The stem holds a glass pipette on a patch-clamp amplifier and leads suction to it. Currents are picoamperes, so it must insulate, and it must be airtight.

Distances are from the amplifier's end face. An electrode's contact, 6 mm across, ends at 10.5 mm; from it a 0.3 mm wire runs forward on the axis into the glass. A collar with a 7.25 mm bore and a 5.2 mm eye presses the stem back from 12.5 mm. An O-ring, 2.5 mm bore and 1 mm cord, seals it to the contact. The glass is 1.5 mm. It is gripped by a soft cone washer whose back must be met at 36 mm, inside a cap with an M5 x 0.5 thread that starts at 24.8 mm and is 10.2 mm long. A steel suction tube of 1.2 mm, glued in, enters from the side at 19 mm. Salt water gets everywhere. We need 300 a year.

Acrylic insulates, turns cleanly and takes glue, which the suction tube needs; acetal would not bond well.

From 10.5 to 12.5 mm a 7 mm flange lies under the collar. Its back has a recess 0.8 mm deep for the 1 mm O-ring, so the cord is squeezed by 20 % when the flange meets the contact. Ahead of it the stem is 5 mm thick.

A 1.2 mm bore carries air round the wire. From 23 mm on it widens to 1.6 mm, so 13 mm of the glass is guided, and the glass butts on the ledge. The side hole, 1.25 mm, is at 19 mm, behind that ledge, so suction always reaches the open end of the glass.

The M5 x 0.5 thread has an undercut behind it for the tool. It ends 1.8 mm short of the tip; the plain 4.2 mm nose passes the end of the cap's thread and closes the washer's room at 36 mm.

The model, in FreeCAD:

```python
"""Holder stem. Its bore leads from the suction port to the pipette's open end."""

import math
import FreeCAD as App
import Part
from FreeCAD import Vector

TWIST_POINT = 118
HOLDER_L = 36
CAP_THREAD = (5, 0.5)
PIPETTE_D = 1.5

HOLDER_BORE = 1.2
STEM_FLANGE = (10.5, 12.5)
PORT_Z = 19
GUIDE_BORE, PIPETTE_SEAT = PIPETTE_D + 0.1, 23  # the glass is guided, and butts on a ledge ahead of the port
CAP_SOCKET = 11.2
STEM_NOSE = 1.8
PIN_SEAL, SQUEEZE = (2.5, 1), 0.2  # O-ring: bore, cord
PORT_TUBE = (1.2, 0.2)


def turned(points):
    """A solid turned about Z from half its section, given as (r, z)."""
    half = Part.makePolygon([Vector(x, 0, z) for x, z in points + points[:1]])
    return Part.Face(half).revolve(Vector(0, 0, 0), Vector(0, 0, 1), 360)


r, b, (back, front), start = CAP_THREAD[0] / 2, HOLDER_BORE / 2, STEM_FLANGE, HOLDER_L - CAP_SOCKET - 0.3
seat, floor = PIN_SEAL[0] / 2 + PIN_SEAL[1] + 0.1, back + PIN_SEAL[1] * (1 - SQUEEZE)
stem = turned([(b, floor), (seat, floor), (seat, back), (3.5, back), (3.5, front), (r, front), (r, start - 1.2), (r - 0.4, start - 1.2), (r - 0.4, start), (r, start),
               (r, HOLDER_L - STEM_NOSE - 0.4), (r - 0.4, HOLDER_L - STEM_NOSE), (r - 0.4, HOLDER_L), (GUIDE_BORE / 2, HOLDER_L), (GUIDE_BORE / 2, PIPETTE_SEAT), (b, PIPETTE_SEAT)])

# suction port, drilled from the +X side to just short of the axis, with the drill's point beyond
port_r, depth = (PORT_TUBE[0] + 0.05) / 2, r - 0.2
tip = port_r / math.tan(math.radians(TWIST_POINT / 2))
inward = Vector(-1, 0, 0)
drill = Part.makeCylinder(port_r, depth + 1, Vector(r + 1, 0, PORT_Z), inward)
drill = drill.fuse(Part.makeCone(port_r, 0, tip, Vector(r - depth, 0, PORT_Z), inward))

result = stem.cut(drill)
Part.show(result)
```
